- Two optical receptacles pass through a metal wall inside a transceiver. The wall is split between housing and cover; this part must close the lower half around both, against radio leakage.
- It also presses the receptacles up into their cradles.
- Datum: the receptacles' common axis height, and the centre between them.
- Receptacle flanges: Ø4 mm, 1 mm thick, at 3.125 mm either side of centre. Their outsides are insulated from the signal.
- Groove: 11.8 mm wide and 1.4 mm long along the receptacles. Its floor, in the cover, is 3.05 mm below the axes; its ceiling, in the housing, is level with them.
- The cover closes from below and is screwed down.
- 0 to 70 °C, 200,000 a year, with no equipment for dispensing or curing.

A bead formed in place is ruled out by the assembly line, so the seal is a loose piece cut from 1 mm silicone sheet. The silicone is filled with nickel-graphite so that it conducts between housing and cover.

The outline is a plain rectangle, 11.8 mm wide to fill the groove, with two half-round saddles of 2 mm radius for the flanges. Cut free it is 3.30 mm tall, and the closed groove leaves 3.05 mm. The cover therefore squeezes it by 0.25 mm. That is about 8% over the full height and 19% in the 1.3 mm under each flange, where the push on the receptacles is wanted.

At 1 mm thick it matches the flanges and leaves 0.4 mm of the groove's length for the rubber to bulge into.

The part in CadQuery (millimetres):

```python
"""EMI gasket. Drawn free, from its foot: a saddle for each flange."""

import cadquery as cq

FLOOR = 0.7
PORT_PITCH = 6.25
PORT_Z = 3.75
PORT_YS = (PORT_PITCH / 2, -PORT_PITCH / 2)  # transmit, receive
FLANGE_D = 4
GASKET_W, GASKET_T, GASKET_SQUEEZE = 11.8, 1, 0.25
GASKET_H = PORT_Z - FLOOR + GASKET_SQUEEZE

gasket = (
    cq.Workplane("XY")
    .box(GASKET_W, GASKET_H, GASKET_T, centered=(True, False, False))
    .faces(">Z")
    .workplane(origin=(0, 0, 0))
    .pushPoints([(y, GASKET_H) for y in PORT_YS])
    .hole(FLANGE_D)
)

result = gasket
```
